So that a distant pilot can hear people near a drone, a small microphone must face outward from the edge of its frame. Design what holds it.

- Available support: a hexagon standoff, 5.5 mm across flats and 25 mm long, between two plates. No free screw holes are near.
- Datum: the standoff's axis on the lower plate; -y is outward, x forward. A flat of the hexagon faces -y.
- The lower plate's edge is at y = -6, and a light strip on it reaches y = -7.6, level with the plate's top.
- The microphone is a disc, 6 mm across and 2.7 mm thick, with its sound port on the front and a twin lead of 0.8 mm cores at the back. The lead must leave toward +x.
- It weighs 0.3 g. The holder must not slide or turn with vibration.
- 300 a year, indoor use.

With no screw holes nearby, the standoff itself is the fixing. A slit sleeve with 1.5 mm walls springs onto the hexagon, 0.08 mm tighter than its flats. The hexagon stops it from turning. At 24.8 mm tall it nearly fills the space between the plates. A full 25 mm would leave no play: a print 0.1 mm too tall would keep the upper plate off the standoff, and the screw would clamp plastic. The clip's grip alone may not hold it within the 0.2 mm left, as a bore printed 0.1 mm too wide has lost all 0.08 mm of it. So a drop of glue goes into the slit, onto the standoff, once the sleeve is in place.

An arched boss, 9 mm wide, brings the microphone's face to y = -9, which is 1.4 mm outside the light strip, so nothing stands in front of the port. The pocket is 6.2 mm wide and 2.7 mm deep: the disc ends flush, with 0.1 mm all round for glue.

A 2.4 mm passage runs along the back of the pocket and leaves toward +x. The disc covers 0.7 mm of it, and the 1.7 mm left behind the disc passes the two 0.8 mm cores. With the passage 0.8 mm further from the standoff, only 0.9 mm would be left, which would pinch them. The soldered joints need more width, so the pocket's floor has a recess for them, 5 mm wide and 1.5 mm deep. The passage goes 0.2 mm deeper than the recess, and still leaves 1.9 mm of wall before the hexagon.

PETG has the spring for the clip. The part prints standing on its end, and the boss rests on the bed with the sleeve.

CAD program (build123d, mm):

```python
"""Microphone holder."""

from build123d import *

post_h = 25
standoff_af = 5.5
sleeve_wall, sleeve_grip, sleeve_slit, sleeve_boss_d, sleeve_boss_z = 1.5, 0.08, 1, 9, 7
sleeve_play = 0.2  # under the upper plate; glue in the slit holds the sleeve
microphone_d, microphone_h, microphone_out, glue_gap = 6, 2.7, 9, 0.1
joint_room = (5, 1.5)  # width and depth of the recess behind the microphone


def post_sleeve(reach):
    """A slit clip that springs onto a standoff's hexagon and nearly fills the height between the plates, with an arched boss toward -y."""
    bore = (standoff_af - sleeve_grip) / 2
    with BuildPart() as sleeve:
        with BuildSketch():
            RegularPolygon(bore + sleeve_wall, 6, major_radius=False)
        extrude(amount=post_h - sleeve_play)
        with BuildSketch(Plane.XZ):
            Rectangle(sleeve_boss_d, sleeve_boss_z, align=(Align.CENTER, Align.MIN))
            with Locations((0, sleeve_boss_z)):
                Circle(sleeve_boss_d / 2)
        extrude(amount=reach)
        with BuildSketch():
            RegularPolygon(bore, 6, major_radius=False)
            Rectangle(sleeve_slit, standoff_af, align=(Align.CENTER, Align.MIN))
        extrude(amount=post_h, mode=Mode.SUBTRACT)
        Cone(0.6 * standoff_af, 0.45 * standoff_af, 1.5, align=(Align.CENTER, Align.CENTER, Align.MIN), mode=Mode.SUBTRACT)  # lead-in
    return sleeve.part


with BuildPart() as holder:
    add(post_sleeve(microphone_out))
    with Locations(Plane((0, -microphone_out, sleeve_boss_z), z_dir=(0, -1, 0))):  # seat, facing out at the room
        Hole(microphone_d / 2 + glue_gap, microphone_h)
        Hole(joint_room[0] / 2, microphone_h + joint_room[1])  # room for the soldered joints
    with BuildSketch(Plane.YZ), Locations((microphone_h - microphone_out + 0.5, sleeve_boss_z)):  # way for its lead, behind the disc
        Circle(1.2)
    extrude(amount=sleeve_boss_d, mode=Mode.SUBTRACT)

result = holder.part
```
